This cover closes the side brush's gearbox on a robot vacuum, guides its output shaft and carries the whole drive on the chassis. Datum: output axis at the motor's face; x forward, y right, z down.

The PC-ABS case's open rim is at z 15. Its outline is a band round circles of radius 19.9 at (0, 0), 18.9 at (−20.5, −3.6), 13.9 at (−18.8, −22.7) and 13.4 at (−6.7, −29.7). Its 2.2 mm screws are at (−41, −5) and (−8, −44.5). Two 2 mm gear pins, at the second and third centres, end at z 16.5 and need support.

The shaft tapers from 8.35 mm at z 15 to 8.0 at z 30, where the brush starts. It turns at 150 rpm and takes 5.5 N sideways at z 34. Hair must not creep in.

Chassis bosses for 2.9 mm screws meet the cover at z 17: (18.5, −18) and (−40, −22). The chassis hole round the shaft is 13 mm. 300,000 a year.

The cover is a 2 mm plate with a long nozzle, moulded in PC-ABS like the case. Both then shrink and warm alike, and the pin holes stay in line.

The plate's edge is flush with the case's rim. Ears reach out to the two case screws, and arms 7.4 mm wide to the two chassis bosses. The gear pins end in holes of 2.08 mm, so they are held at both ends.

The nozzle runs from the plate to z 29.5, through the chassis hole. Its bore guides the shaft over 14.5 mm, close up to the brush, so the 5.5 N acts only 4.5 mm beyond it. The bore narrows from 8.6 to 8.3 mm, with the same 0.6 degree taper as the shaft. The gap therefore stays at about 0.13 mm a side all the way: free to turn in grease, and a long, narrow path for hair. The outside is 12.6 mm at most, which clears the chassis.

The model, in build123d:

```python
"""Side gear cover."""

from math import acos, atan2, cos, degrees, hypot, radians, sin
from build123d import *

FINE_DRAFT = 0.6
FLOOR = 12
BIG, SMALL = (3.2, 2.3, 6), (2.5, 1.7, 4.6)
PINION, FIRST, FIRST_PINION, SECOND, SECOND_PINION = (12, 0.5, 0.3), (44, 0.5, -0.3), (12, 0.6, 0.3), (52, 0.6, -0.3), (12, 0.8, 0.3)
SIDE_GEAR = (40, 0.8, -0.3)
PIN_D = 2
CASE_DEEP = 15
CASE_OUT = 17
SHAFT_D = 8
SIDE_HUB = (108, -95)
SIDE_FACE = 41.5
SIDE_TRAIN = (-170, -85, -30)
SIDE_MOUNTS, SIDE_SCREWS = [(126.5, -77), (68, -73)], [(67, -90), (100, -50.5)]


def polar(r, angle, origin=(0, 0)):
    return origin[0] + r * cos(radians(angle)), origin[1] + r * sin(radians(angle))


def train(meshes, angles):
    """The centres of a gear train, from its output to its motor."""
    centres = [(0, 0)]
    for (wheel, pinion), angle in zip(meshes, angles):
        centres.append(polar((wheel[0] + pinion[0]) * wheel[1] / 2, angle, centres[-1]))
    return centres


SIDE_MESHES = [(SIDE_GEAR, SECOND_PINION), (SECOND, FIRST_PINION), (FIRST, PINION)]
SIDE_CENTRES = train(SIDE_MESHES, SIDE_TRAIN)


def discs(d, *points):
    with BuildSketch() as sketch:
        with Locations(*(points or [(0, 0)])):
            Circle(d / 2)
    return sketch.sketch


def wrap(*circles, grow=0):
    """The outline of a band laid round circles (x, y, r)."""
    circles = [(x, y, r + grow) for x, y, r in circles]
    runs = []
    for a in circles:
        for b in circles:
            if (gap := hypot(b[0] - a[0], b[1] - a[1])) > abs(a[2] - b[2]):
                normal = degrees(atan2(b[1] - a[1], b[0] - a[0]) - acos((a[2] - b[2]) / gap)) % 360
                reach = [c[0] * cos(radians(normal)) + c[1] * sin(radians(normal)) + c[2] for c in (a, *circles)]
                if max(reach) < reach[0] + 1e-6:
                    runs.append((normal, a, b))
    runs.sort()
    with BuildSketch() as sketch:
        with BuildLine():
            for (normal, a, b), (onward, _, _) in zip(runs, runs[1:] + runs[:1]):
                Line(polar(a[2], normal, a), polar(b[2], normal, b))
                CenterArc(b[:2], b[2], normal, (onward - normal) % 360)
        make_face()
    return sketch.sketch


def bar(a, b, d):
    return wrap((*a, d / 2), (*b, d / 2))


def prism(sketch, z0, z1, draft=0, on=Plane.XY):
    """The sketch at z0, extruded to z1; draft narrows it toward z1."""
    solids = []
    for face in (face for s in (sketch if isinstance(sketch, list) else [sketch]) for face in s.faces()):
        solid = extrude(face if face.normal_at().Z > 0 else -face, amount=abs(z1 - z0), taper=draft, mode=Mode.PRIVATE).solid()
        solids.append(on.location * Pos(0, 0, z0) * (solid if z1 > z0 else solid.mirror(Plane.XY)))
    return solids


def pad(*args, **words):
    add(prism(*args, **words))


def cut(*args, **words):
    add(prism(*args, **words), mode=Mode.SUBTRACT)


def tip_radius(gear):
    return gear[1] * (gear[0] / 2 + 1 + gear[2])


def case_circles(meshes, centres):
    return [(*c, round(tip_radius(mesh[0])) + 3.2) for mesh, c in zip(meshes, centres)] + [(*centres[3], 13.7)]


def gear_cover(sketch, centres, screws, ear=SMALL[2] + 1):
    pad(sketch + discs(ear, *screws), CASE_DEEP, CASE_OUT)
    cut([discs(PIN_D + 0.08, *centres[1:3]), discs(SMALL[0], *screws)], CASE_DEEP, CASE_OUT)


def on_side_case(points):
    return [(x - SIDE_HUB[0], SIDE_HUB[1] - y) for x, y in points]


mounts = on_side_case(SIDE_MOUNTS)
with BuildPart() as cover:
    gear_cover(wrap(*case_circles(SIDE_MESHES, SIDE_CENTRES), grow=-0.25) + bar(mounts[0], (0, 0), 7.4) + bar(mounts[1], SIDE_CENTRES[2], 7.4), SIDE_CENTRES, on_side_case(SIDE_SCREWS))
    pad(discs(12.6), CASE_OUT, SIDE_FACE - FLOOR, FINE_DRAFT)
    cut(discs(SHAFT_D + 0.6), CASE_DEEP, SIDE_FACE - FLOOR, FINE_DRAFT)
    cut(discs(BIG[0], *mounts), CASE_DEEP, CASE_OUT)

result = cover.part
```
